On a welding fixture, the arm rail of a chair's side frame lies over the top of a post. This part supports the rail's holders and its end stop. Datum: the post's axis, x along the rail.

- The post's cap is 48 mm square, with M8 threads at y ±10.
- The rail is a 20 mm tube along y −64, with its axis 20 mm above this part. It ends at x 147 and is pushed against a stop there.
- Two vee blocks hold it at x −12 and 96, each by two M5 screws from below, at y −48 and −80.
- A toggle clamp presses it at x 51 with 1 kN. Its M5 screws form a 22 mm square round x 51, y −22.
- A 20 mm chair leg hangs down from the rail at x 131. The frame is lifted in from the −y side.
- 400 a year.

The stop lies beyond the leg, so the plate has to reach round it. I cut the whole shape by laser from 10 mm S235. The main field, from x −26 to 110, carries both vees and the clamp. A finger runs on behind the leg and hooks forward to the stop. The gap is open towards −y, so the leg enters freely, with 11 mm on one side, 2 mm on the other and 4 mm behind.

The stop is an 8 mm dowel at x 151, in a reamed hole, so its flank lies exactly at the rail's end. At least 4 mm of metal surrounds it.

The clamp pushes between the two vees: 1,000 x 63 x 45 / 108 = 26 N m. Over about 1,630 mm³, less the clamp's threads, that is 16 MPa.

The back of the finger slopes into the main field, which stiffens it where it begins. Two 9 mm holes take the post's screws. The finish is zinc.

CAD program (build123d, mm):

```python
"""Rear rest."""

import math
from functools import cache
from typing import NamedTuple
from build123d import *

DRAFT = 1.2
PITCH = {3: 0.5, 4: 0.7, 5: 0.8, 6: 1, 8: 1.25, 10: 1.5, 12: 1.75, 16: 2}
CLEAR = {3: 3.4, 4: 4.5, 5: 5.5, 6: 6.6, 8: 9, 10: 11, 12: 13.5, 16: 18}
X, Y, Z = Vector(1, 0, 0), Vector(0, 1, 0), Vector(0, 0, 1)
SIDES = (-1, 1)


def plane(origin, way):
    """The plane at origin that looks along way; its x is the product's x where it can be, else y."""
    way = Vector(way).normalized()
    return Plane(origin, x_dir=Y if abs(way.X) > 0.99 else X - way * way.X, z_dir=way)


def grid(centre, way, us, vs):
    return [plane(centre, way).from_local_coords((u, v)) for u in us for v in vs]


def contour(circles, inset=0.0):
    """The outline that runs anticlockwise round circles (u, v, r), as a belt does; a negative r is a hollow bend."""
    circles = [(u, v, r - inset) for u, v, r in circles]
    ways = [math.atan2(b[1] - a[1], b[0] - a[0]) - math.asin((b[2] - a[2]) / math.dist(a[:2], b[:2])) for a, b in zip(circles, circles[1:] + circles[:1])]
    touch = lambda c, way: (c[0] + c[2] * math.sin(way), c[1] - c[2] * math.cos(way))
    edges = []
    for k, c in enumerate(circles):
        turn = (ways[k] - ways[k - 1]) % math.tau - math.tau * (c[2] < 0)
        if c[2]:
            edges.append(Edge.make_three_point_arc(touch(c, ways[k - 1]), touch(c, ways[k - 1] + turn / 2), touch(c, ways[k])))
        edges.append(Edge.make_line(touch(c, ways[k]), touch(circles[(k + 1) % len(circles)], ways[k])))
    return Wire(edges)


def corners(u0, u1, v0, v1, r):
    """The circles of a rounded rectangle."""
    return [(u0 + r, v0 + r, r), (u1 - r, v0 + r, r), (u1 - r, v1 - r, r), (u0 + r, v1 - r, r)]


def slab(circles, low, high, parting=None, edge=(0, 0), inset=0.0, on=Plane.XZ):
    """A contour, or one circle, from low to high along on's normal (y, for Plane.XZ), drafted away from its parting and rounded at its two ends."""
    sign = -1 if on == Plane.XZ else 1
    levels = [low, high] if parting is None or not low < parting < high else [low, parting, high]
    wires = []
    for level in levels:
        less = inset + (0 if parting is None else abs(level - parting) * math.tan(math.radians(DRAFT)))
        wire = contour(circles, less) if len(circles) > 1 else Wire.make_circle(circles[0][2] - less).moved(Pos(*circles[0][:2]))
        wires.append(wire.moved(on.offset(sign * level).location))
    solid = Solid.make_loft(wires, ruled=True)
    for radius, end in zip(edge, (0, -1)):
        if radius:
            solid = solid.fillet(radius, solid.faces().sort_by(Axis(on.origin, on.z_dir * sign))[end].edges())
    return solid


def spun(profile, on=Plane.XY):
    """A closed profile of (r, z) or (r, z, corner radius), revolved about on's normal."""
    face = Face(Wire.make_polygon([(p[0], 0, p[1]) for p in profile]))
    for p in profile:
        if len(p) > 2:
            face = face.fillet_2d(p[2], [face.vertices().sort_by_distance((p[0], 0, p[1]))[0]])
    return Solid.revolve(face, 360, Axis.Z).moved(on.location)


class Cut(NamedTuple):
    """A machined feature at each of spots; way points out of the metal."""
    kind: str
    way: Vector
    spots: list
    size: object
    depth: float
    through: bool = False
    pitch: float = 0  # of a thread that is not coarse


def cut_of(kind):
    return lambda way, spots, size, depth, through=False: Cut(kind, Vector(way), [Vector(s) for s in (spots if isinstance(spots, list) else [spots])], size, depth, through)


drilled = cut_of("drill")
reamed = cut_of("ream")
tapped = cut_of("tap")  # ISO metric coarse; a blind one is drilled three pitches deeper
LEAD_IN, SINK = 0.5, 2.85
RING_LEAD, RING_LEAD_ANGLE = 1, 20  # ISO 3601-2: the mouth is wider than the free ring


def cutter(cut):
    """What a feature takes away, under the plane z = 0, or over it for a face."""
    if cut.kind == "face":
        return Solid.make_box(*cut.size, cut.depth).moved(Pos(-cut.size[0] / 2, -cut.size[1] / 2))
    if cut.kind == "pocket":
        u, v, r = cut.size
        return slab(corners(-u / 2, u / 2, -v / 2, v / 2, r), -cut.depth, 0, on=Plane.XY)
    if cut.kind == "keyseat":
        u, v = cut.size
        return slab([(0, side * (v - u) / 2, u / 2) for side in SIDES], -cut.depth, 0, on=Plane.XY)
    r, floor = cut.size / 2, -cut.depth
    bevel = {"seat": LEAD_IN, "sink": SINK}.get(cut.kind)
    mouth = [(r + bevel, 0), (r, -bevel)] if bevel else [(r, 0)]
    if cut.kind == "gland":
        mouth = [(r + RING_LEAD * math.tan(math.radians(RING_LEAD_ANGLE)), 0), (r, -RING_LEAD)]
    if cut.kind == "tap" and not cut.through:
        core, end = r - PITCH[cut.size] / 2, floor - 3 * PITCH[cut.size]
        return spun([(0, 0), *mouth, (r, floor), (core, floor), (core, end), (0, end)])
    return spun([(0, 0), *mouth, (r, floor), (0, floor)])


def machine(cuts):
    """Takes the features off the part that is being built, in the order given."""
    for cut in cuts.values():
        tool = cutter(cut)
        add([tool.moved(plane(spot, cut.way).location) for spot in cut.spots], mode=Mode.SUBTRACT, clean=False)


def bolt_holes(way, spots, screw, thickness):
    return drilled(way, spots, CLEAR[screw], thickness, True)


def flat(outline, thickness, cuts={}, edge=0):
    """A plate on z = 0; outline is corner points, or circles as for contour; edge is a chamfer round both faces."""
    with BuildPart() as piece:
        extrude(Face(contour([(*point, 0)[:3] for point in outline])), amount=thickness, dir=Z)
        if edge:
            chamfer(piece.faces().filter_by(Plane.XY).edges(), edge)
        machine(cuts)
    return piece.part


POST = (40, 40, 3, 5)
ARM_PAD_T = 12
CROSS_ARM_T = 12
CROSS_ARM_Y = -POST[1] / 2 - ARM_PAD_T
WORK_H = 20
WORK_Y = CROSS_ARM_Y - CROSS_ARM_T - WORK_H  # the plane of a chair's side frame
CLAMP_HOLES, CLAMP_REACH = [(u, v) for u in (-11, 11) for v in (-11, 11)], 42  # of a toggle clamp, whose spindle lies along its +x
REST_T = 10
RAIL_XS, STOP_DOWEL = (-181, 147), 8  # the ends of a chair's arm rail, and the pin that it is pushed against
REAR_CLAMP = Pos(51, WORK_Y + CLAMP_REACH, REST_T) * Rot(0, 0, -90)
RAIL_LOCATORS = [Pos(x, WORK_Y, REST_T) * Rot(0, 0, 90) for x in (-12, 96)]


def clamp_holes(places):
    return [(place * Pos(*hole)).position for place in places for hole in CLAMP_HOLES]


REST_SCREWS = grid((0, 0, REST_T), Z, (0,), (-10, 10))
LOCATOR_SCREWS = (-16, 16)


def locator_holes(places, thickness):
    return {"locator screws": bolt_holes(Z, [(place * Pos(u, 0)).position for place in places for u in LOCATOR_SCREWS], 5, thickness)}


REAR_REST_CUTS = {"screws": bolt_holes(Z, REST_SCREWS, 8, REST_T), "clamp screws": tapped(Z, clamp_holes([REAR_CLAMP]), 5, REST_T, True),
                  "end stop": reamed(Z, (RAIL_XS[1] + STOP_DOWEL / 2, WORK_Y, REST_T), STOP_DOWEL, REST_T, True)} | locator_holes(RAIL_LOCATORS, REST_T)


@cache
def make_rear_rest():
    """A finger reaches round the chair's leg to the end stop."""
    finger = [(x, WORK_Y + y) for x, y in ((110, -24), (110, 14), (143, 14), (143, -8), (160, -8), (160, 32))]
    return flat([(-26, 20), (-26, WORK_Y - 24), *finger, (110, 20)], REST_T, REAR_REST_CUTS)


result = make_rear_rest()
```
